This is the rotating waist of a sanding robot; we need 1,500 a year. Datum: waist axis and the waist reducer's top face; x forward, y left, z up.

- Waist reducer below: pilot 182, eight M10 on 202.
- Waist motor, upright: face at z 56, axis 104 from the waist axis at 135°, pilot 110, four M8 on 145. Its 56 mm pinion drives a 160 mm gear at z 24 to 36, in grease.
- On the waist axis: bearing 78 × 10 from z 38, seal 70 × 7 up to z 56, cables through the middle.
- Shoulder axis, crosswise: x 75, z 175. Reducer face at y −104, pilot 160, sixteen M8 on 175. Motor face at y −36, same motor as the waist.
- Stop pin, 24 diameter: radius 160 at 135°, hit with 7.7 kN 44.5 mm below the datum.
- Cable brackets on the deck, at z 59: M5 at x 50, y ±14, and at x −84, y −29 and −59.

The shoulder gives 1,500 N m at peak. Sanding dust all round.

Two drives at right angles, a closed grease room and an open motor bay make a shape that is mostly hollow. I cast it in A356 in a gravity die with three sand cores; 1,500 a year carries the die, and T6 gives the threads their strength. General walls are 7 mm, with 3 mm of stock on machined faces and 2 mm on the waist reducer's face.

Each reducer and motor seats in a machined bore with a corner recess for an O-ring, so the grease stays in. The waist motor's M8 holes stop at 14 mm, short of the gear room. At 1,500 N m each shoulder screw's share is 1,500 / (16 × 0.0875) = 1.07 kN, which friction under the flange can take; the threads are 17 deep.

The stop pin is pressed 47 mm into a solid boss. A blow of 7.7 kN then presses the aluminium with about 66 MPa at the mouth. Grease plugs open on the deck and on top, where a fitter reaches them.

The model, in CadQuery:

```python
"""Turret. z is measured from the robot's foot: the brief's datum, the waist reducer's top face, lies at z = 275. J1 is the waist, J2 the shoulder."""

import math
import cadquery as cq

J2_AHEAD, J2_HIGH = 75, 450
PITCH = {5: 0.8, 8: 1.25, 10: 1.5}
LEAD = 0.5
PINNED = 0.02  # comes off the hole that a dowel is pressed into; half of it in steel
STOCK = 3  # on cast faces that are machined
DRAFT = 2
END_FLOAT = 0.3  # of a shaft between two housings
ORING_DEEP, ORING_WIDE = 1.6, 5.4  # corner recess for a cord of 2: depth, and what it adds to the seat's diameter


def polar(radius, angle, centre=(0, 0)):
    return (centre[0] + radius * math.cos(math.radians(angle)), centre[1] + radius * math.sin(math.radians(angle)))


def circle_of(count, pcd, start=None, centre=(0, 0)):
    """A bolt circle; unless start is given it straddles the axes."""
    return [polar(pcd / 2, (180 / count if start is None else start) + k * 360 / count, centre) for k in range(count)]


def corners(width, height, centre=(0, 0)):
    return [(centre[0] + a * width / 2, centre[1] + b * height / 2) for a, b in ((1, 1), (-1, 1), (-1, -1), (1, -1))]


def oblong(u0, u1, v0, v1, radius):
    """An outline is the band round some circles (u, v, radius), taken anticlockwise; this one is a rounded rectangle."""
    return [(*p, radius) for p in corners(u1 - u0 - 2 * radius, v1 - v0 - 2 * radius, ((u0 + u1) / 2, (v0 + v1) / 2))]


def disc(d, centre=(0, 0)):
    return [(*centre, d / 2)]


def grown(outline, by):
    return [(u, v, r + by) for u, v, r in outline]


MOTOR_PILOT, MOTOR_PILOT_H, MOTOR_PCD = 110, 5, 145
J1_REDUCER_PILOT, J1_REDUCER_PCD = 182, 202
J2_REDUCER_PILOT, J2_REDUCER_PILOT_L, J2_REDUCER_PCD = 160, 24, 175
B6812_OUTSIDE, B6812_WIDTH = 78, 10
TUBE_SEAL_OUTSIDE = 70
J1_MODULE, J1_PINION_TEETH, J1_WHEEL_TEETH = 2, 26, 78
TURRET_FOOT, DECK = 275, 331
J1_CASE_BOLTS = circle_of(8, J1_REDUCER_PCD)
J1_MOTOR_ANGLE = 135
STOP_RADIUS = 160
STOP_PIN_D = 24
STOP_PIN_SEAT = 47
TURRET_ROWS = [(272, -131, 131, -131, 133, 2, 0), (312, -136, 133, -133, 139, 2.1, 0), (356, -160, 106, -84, 154, 2.5, 30), (420, -198, 48, -38, 177, 3, 70),
               (470, -204, 6, -31, 180, 3, 75), (515, -184, -24, -10, 160, 3, 75), (543, -160, -50, 24, 126, 2.8, 75), (555, -136, -74, 56, 94, 2.5, 75)]
CHEEK_Y, J2_MOTOR_Y = -104, -36
TURRET_WALL = 7
SHROUD_EDGE = [(J2_MOTOR_Y + STOCK, 498), (25, 420), (52, 375), (68, DECK + STOCK)]
J2_MOTOR_ROOM = oblong(J2_AHEAD - 67, J2_AHEAD + 67, J2_HIGH - 67, J2_HIGH + 67, 22)
J2_AXIS = (J2_AHEAD, J2_HIGH)
J1_MOTOR_AT = polar(J1_MODULE * (J1_PINION_TEETH + J1_WHEEL_TEETH) / 2, J1_MOTOR_ANGLE)
MOTOR_PAD = [(*J1_MOTOR_AT, 83), (0, 0, 122)]
SKIRT_D, SKIRT_TOP = 279, 294  # the band round the turret's foot
STOP_AT, J2_OUTLET, J2_OUTLET_Z = polar(STOP_RADIUS, J1_MOTOR_ANGLE), (J2_AHEAD, -66), 547
GUIDE_SCREWS = [(50, -14), (50, 14)]
J1_MOTOR_BOLTS = circle_of(4, MOTOR_PCD, J1_MOTOR_ANGLE + 45, J1_MOTOR_AT)
J2_MOTOR_BOLTS, J2_CASE_BOLTS = circle_of(4, MOTOR_PCD, centre=J2_AXIS), circle_of(16, J2_REDUCER_PCD, centre=J2_AXIS)
J1_BEARING_TOP = 313
J1_GREASE = [polar(70, 50), polar(64, 200)]
DRESS_AT = (-113, -59)
DRESS_SCREWS = [(29, 30), (29, 0)]
DRESS_BOLTS = [(DRESS_AT[0] + u, DRESS_AT[1] + v) for u, v in DRESS_SCREWS]


def plane(side, level, point=(0, 0)):
    """The plane that faces side ("+Y" ... "-Z") at level, with its origin at a place on it."""
    (u, v), out = point, 1 if side[0] == "+" else -1
    if side[1] == "Y":
        return cq.Plane((u, level, v), (1, 0, 0), (0, out, 0))
    return cq.Plane((u, v, level), (1, 0, 0), (0, 0, out))


def band(outline, axis, level):
    """The closed outline, square to an axis at level."""
    sketch = cq.Workplane(plane("-Y" if axis == "Y" else "+Z", level))
    if len(outline) == 1:
        u, v, r = outline[0]
        return sketch.moveTo(u, v).circle(r)
    pairs = list(zip(outline, outline[1:] + outline[:1]))
    normals = [math.degrees(math.atan2(b[1] - a[1], b[0] - a[0]) - math.acos((a[2] - b[2]) / math.dist(a[:2], b[:2]))) for a, b in pairs]
    for k, a in enumerate(outline):
        sweep = (normals[k] - normals[k - 1]) % 360
        first, middle, last = (polar(a[2], normals[k - 1] + sweep * f, a) for f in (0, 0.5, 1))
        sketch = sketch.lineTo(*first) if k else sketch.moveTo(*first)
        sketch = sketch.threePointArc(middle, last)
    return sketch.close()


def prism(outline, axis, start, end):
    """Extrudes an outline along an axis."""
    return band(outline, axis, start).extrude(start - end if axis == "Y" else end - start)


def spin(section, where=cq.Plane.XY()):
    """Revolves a section of (radius, z) corners about the z axis of where."""
    upright = cq.Plane(where.origin, where.xDir, where.yDir * -1)
    return cq.Workplane(upright).polyline(section).close().revolve(360, (0, 0), (0, 1))


def rod(d, side, start, end, point=(0, 0)):
    return prism(disc(d, point), side, start, end)


def block(x0, x1, y0, y1, z0, z1):
    return cq.Workplane("XY", origin=(x0, y0, z0)).box(x1 - x0, y1 - y0, z1 - z0, centered=False)


def flat(side, level, outline, over=STOCK + 3):
    """All above level, within the outline."""
    return prism(outline, side[1], level, level + (over if side[0] == "+" else -over))


def bore(side, level, centre, steps, seats=()):
    """steps: (diameter, depth); seats: diameters that fit"""
    points, top = [(0, 0)], 0
    for d, depth in steps:
        points += [(d / 2 + LEAD, top), (d / 2, top - LEAD)] if d in seats else [(d / 2, top)]
        top = -depth
        points.append((d / 2, top))
    return spin(points + [(0, top)], plane(side, level, centre))


def motor_seat(side, level, centre, through):
    return bore(side, level, centre, [(MOTOR_PILOT + ORING_WIDE, ORING_DEEP), (MOTOR_PILOT, MOTOR_PILOT_H + 1), through], [MOTOR_PILOT])


def drilled(side, level, points, d, depth, thread, size, sink=None):
    """Holes, each from its mouth at level: counterbore, thread at its major diameter, drilled depth and point."""
    r = d / 2
    section = [(0, sink[1]), (sink[0] / 2, sink[1]), (sink[0] / 2, 0)] if sink else [(0, 0)]
    section += [(size / 2, 0), (size / 2, -thread), (r, -thread), (r, -depth), (0, -depth - r * math.tan(math.radians(20)))]
    return [spin(section, plane(side, level, p)) for p in points]


def tapped(side, level, points, size, thread, depth=None):
    return drilled(side, level, points, round(size - PITCH[size] + 0.01, 1), depth or thread + 3 * PITCH[size], thread, size)


def grease_port(side, level, points, depth, sink=5):
    """Each gear room has an inlet and an outlet, which is open while it is filled. The shoulder's inlet is in the lower arm."""
    return drilled(side, level, points, 6.8, depth, 13, 8, (18, sink))


def oval(x, y0, y1, z0, z1, power, mid, slope):
    """The outline across X at x: y0 to y1 wide at height mid, z0 to z1 high. Both halves lean in from mid by slope, the draft."""
    y, half, edges = (y0 + y1) / 2, (y1 - y0) / 2, []
    for high in (z1 - mid, z0 - mid):
        lean = min(slope * abs(high), 0.6 * half)
        turns = [k * math.pi / 400 for k in range(401)]
        rise = [abs(math.sin(t)) ** (2 / power) if 0 < k < 400 else 0 for k, t in enumerate(turns)]
        fine = [(x, y + (half - lean * r) * math.copysign(abs(math.cos(t)) ** (2 / power), math.cos(t)), mid + high * r) for t, r in zip(turns, rise)]
        run = [0]
        for a, b in zip(fine, fine[1:]):
            run.append(run[-1] + math.dist(a, b))
        points = [cq.Vector(*fine[0])]
        for k in range(1, 12):
            s = run[-1] * k / 12
            i = next(i for i in range(400) if run[i + 1] > s)
            a, b = cq.Vector(*fine[i]), cq.Vector(*fine[i + 1])
            points.append(a + (b - a) * ((s - run[i]) / (run[i + 1] - run[i])))
        points.append(cq.Vector(*fine[-1]))
        ways = [cq.Vector(0, -lean, way * high).normalized() * (run[-1] / 12) for way in (1, -1)]
        edges.append(cq.Edge.makeSpline(points, tangents=ways, parameters=list(range(13)), scale=False))
    return cq.Wire.assembleEdges(edges)


def even(rows):
    """Rows at even steps, on curves that pass through the given ones and never overshoot them."""
    steps = [math.hypot(b[0] - a[0], max(abs(v - u) for u, v in zip(a[1:5], b[1:5]))) for a, b in zip(rows, rows[1:])]
    rates = [[(v - u) / h for u, v in zip(a, b)] for a, b, h in zip(rows, rows[1:], steps)]
    slopes = [rates[0], *([2 * p * q / (p + q) if p * q > 0 else 0 for p, q in zip(a, b)] for a, b in zip(rates, rates[1:])), rates[-1]]
    out, count = [], min(max(round(sum(steps) / 20), 12), 40)
    for i in range(count):
        s, k = i * sum(steps) / (count - 1), 0
        while k < len(steps) - 1 and s > steps[k]:
            s, k = s - steps[k], k + 1
        t, h = s / steps[k], steps[k]
        out.append([(1 + 2 * t) * (1 - t) ** 2 * a + t * (1 - t) ** 2 * h * p + t * t * (3 - 2 * t) * b + t * t * (t - 1) * h * q for a, b, p, q in zip(rows[k], rows[k + 1], slopes[k], slopes[k + 1])])
    return out


def neighbours(rows):
    return [(rows[max(k - 1, 0)], rows[min(k + 1, len(rows) - 1)]) for k in range(len(rows))]


def laid(rows, wall=0):
    """The rows of a body, or with wall of the room inside it."""
    if wall:
        rows = [[r[0], *(r[i] + wall * math.hypot(1, (b[i] - a[i]) / (b[0] - a[0])) * (1 if i % 2 else -1) for i in range(1, 5)), *r[5:]] for r, (a, b) in zip(rows, neighbours(rows))]
        rows[0][0] += wall
        rows[-1][0] -= wall
    return even(rows)


def sculpted(rows, where, wall=0):
    rows = laid(rows, wall)
    steep = [min(math.hypot(1, max(abs(b[1] - a[1]), abs(b[2] - a[2])) / (b[0] - a[0])), 4) for a, b in neighbours(rows)]
    wires = [oval(*r, math.tan(math.radians(DRAFT)) * s).moved(cq.Location(where)) for r, s in zip(rows, steep)]
    return cq.Workplane(obj=cq.Solid.makeLoft(wires))


TURRET_LAY = cq.Plane((0, 0, 0), (0, 0, 1), (-1, 0, 0))


def turret_rows():
    return [(z, y0, y1, -x1, -x0, power, -mid) for z, y0, y1, x0, x1, power, mid in TURRET_ROWS]


def turret_outside():
    return (
        sculpted(turret_rows(), TURRET_LAY)
        .union(prism(MOTOR_PAD, "Z", TURRET_FOOT - 6, DECK + 8))
        .union(spin([(0, TURRET_FOOT - 5), (SKIRT_D / 2, TURRET_FOOT - 5), (SKIRT_D / 2, SKIRT_TOP), (SKIRT_D / 2 - 14, SKIRT_TOP + 8), (0, SKIRT_TOP + 8)]))
    )


def turret_cores():
    rows, floor = turret_rows(), DECK + STOCK
    inner = sculpted([(230, *rows[0][1:]), *rows], TURRET_LAY, TURRET_WALL)
    shroud = cq.Workplane("YZ").polyline([(200, floor), (200, 580), (J2_MOTOR_Y + STOCK, 580), *SHROUD_EDGE]).close().extrude(200)
    # the open bay that holds both motors, with two pockets under the J2 seat
    bay = (
        block(-28, 200, CHEEK_Y + 6, 0, floor, 398)
        .union(block(-28, 20, CHEEK_Y + 6, 0, floor, 446))
        .cut(rod(193, "Y", CHEEK_Y, 10, J2_AXIS))
        .cut(block(J2_AHEAD - 6, J2_AHEAD + 6, CHEEK_Y, 10, DECK, 405))
        .union(block(-28, 200, J2_MOTOR_Y + STOCK, 200, floor, 480))
        .intersect(inner)
        .union(block(-200, 110, J2_MOTOR_Y + STOCK, 200, floor, 580))
        .union(block(-200, -36, CHEEK_Y - STOCK, 200, floor, 580))
        .union(shroud)
        .union(prism(grown(J2_MOTOR_ROOM, 1), "Y", J2_MOTOR_Y + STOCK, 200))
        .union(rod(56, "Z", DECK - 42, DECK + 10, J1_MOTOR_AT))
    )
    cheek = block(-120, 220, -230, CHEEK_Y - STOCK, floor, 580).union(
        spin([(0, -71), (25, -71), (25, -50), (62, -50), (65, -47), (72, -47), (77.5, -41), (77.5, 10), (0, 10)], plane("-Y", CHEEK_Y, J2_AXIS))
    )
    # the gear room, and the hollow behind the skirt
    gears = inner.union(prism(grown(MOTOR_PAD, -TURRET_WALL), "Z", 250, DECK)).intersect(block(-200, 200, -200, 200, 260, DECK - 5))
    for d, z, at in [(220, 0, (0, 0)), (76, 0, J1_MOTOR_AT), (2 * STOP_PIN_D + 8, 0, STOP_AT), (172, DECK - 13, J1_MOTOR_AT), *[(24, DECK - 26, p) for p in J1_MOTOR_BOLTS]]:
        gears = gears.cut(rod(d, "Z", z, DECK, at))
    gears = (
        gears.union(prism(grown(MOTOR_PAD, 24), "Z", 240, TURRET_FOOT - 2))
        .union(rod(STOP_PIN_D - 4, "Z", 250, TURRET_FOOT + STOP_PIN_SEAT - 2, STOP_AT))
        .union(spin([(0, 250), (85, 250), (84.5, 311), (81.5, 314), (45, 314), (45, 310.5), (32, 310.5), (32, floor), (0, floor)]))
        .cut(rod(56, "Z", DECK - 42, DECK + 10, J1_MOTOR_AT))
    )
    return [bay, cheek, gears]


TURRET_FLATS = [
    flat("-Z", TURRET_FOOT, disc(400)),  # reducer face
    flat("+Z", DECK, disc(168, J1_MOTOR_AT)),  # J1 motor face
    flat("-Y", CHEEK_Y, disc(228, J2_AXIS)),  # cheek
    flat("+Y", J2_MOTOR_Y, J2_MOTOR_ROOM),  # J2 motor face
]
TURRET_BORES = [
    # J1 reducer seat
    bore("-Z", TURRET_FOOT, (0, 0), [(J1_REDUCER_PILOT + ORING_WIDE, ORING_DEEP), (J1_REDUCER_PILOT, 7)], [J1_REDUCER_PILOT]),
    # bearing and seal seats
    bore("-Z", J1_BEARING_TOP - STOCK, (0, 0), [(94, STOCK), (B6812_OUTSIDE, STOCK + B6812_WIDTH + END_FLOAT), (TUBE_SEAL_OUTSIDE, 25)], [B6812_OUTSIDE, TUBE_SEAL_OUTSIDE]),
    # stop pin seat
    bore("-Z", TURRET_FOOT, STOP_AT, [(STOP_PIN_D - PINNED, STOP_PIN_SEAT)], [STOP_PIN_D - PINNED]),
    # J1 motor seat
    motor_seat("+Z", DECK, J1_MOTOR_AT, (62, 45)),
    # J2 reducer seat
    bore("-Y", CHEEK_Y, J2_AXIS, [(J2_REDUCER_PILOT + ORING_WIDE, ORING_DEEP), (J2_REDUCER_PILOT, J2_REDUCER_PILOT_L + 1)], [J2_REDUCER_PILOT]),
    # J2 motor seat
    motor_seat("+Y", J2_MOTOR_Y, J2_AXIS, (56, 24)),
]
TURRET_HOLES = [
    *tapped("-Z", TURRET_FOOT, J1_CASE_BOLTS, 10, 22),  # J1 case screws
    *tapped("+Z", DECK, J1_MOTOR_BOLTS, 8, 12, depth=14),  # J1 motor screws: they stop short of the grease
    *grease_port("+Z", DECK, J1_GREASE, 24),  # J1 grease ports
    *grease_port("+Z", J2_OUTLET_Z, [J2_OUTLET], 22, 9),  # J2 grease outlet
    *tapped("+Z", DECK + STOCK, DRESS_BOLTS, 5, 10),  # bracket screws
    *tapped("+Z", DECK + STOCK, GUIDE_SCREWS, 5, 10),  # guide screws
    *tapped("-Y", CHEEK_Y, J2_CASE_BOLTS, 8, 17),  # J2 case screws
    *tapped("+Y", J2_MOTOR_Y, J2_MOTOR_BOLTS, 8, 15),  # J2 motor screws
]

part = turret_outside()
for core in turret_cores():
    part = part.cut(core)
for tool in TURRET_FLATS + TURRET_BORES:
    part = part.cut(tool, clean=False)

result = part.cut(cq.Workplane().newObject([hole.val() for hole in TURRET_HOLES]))
```
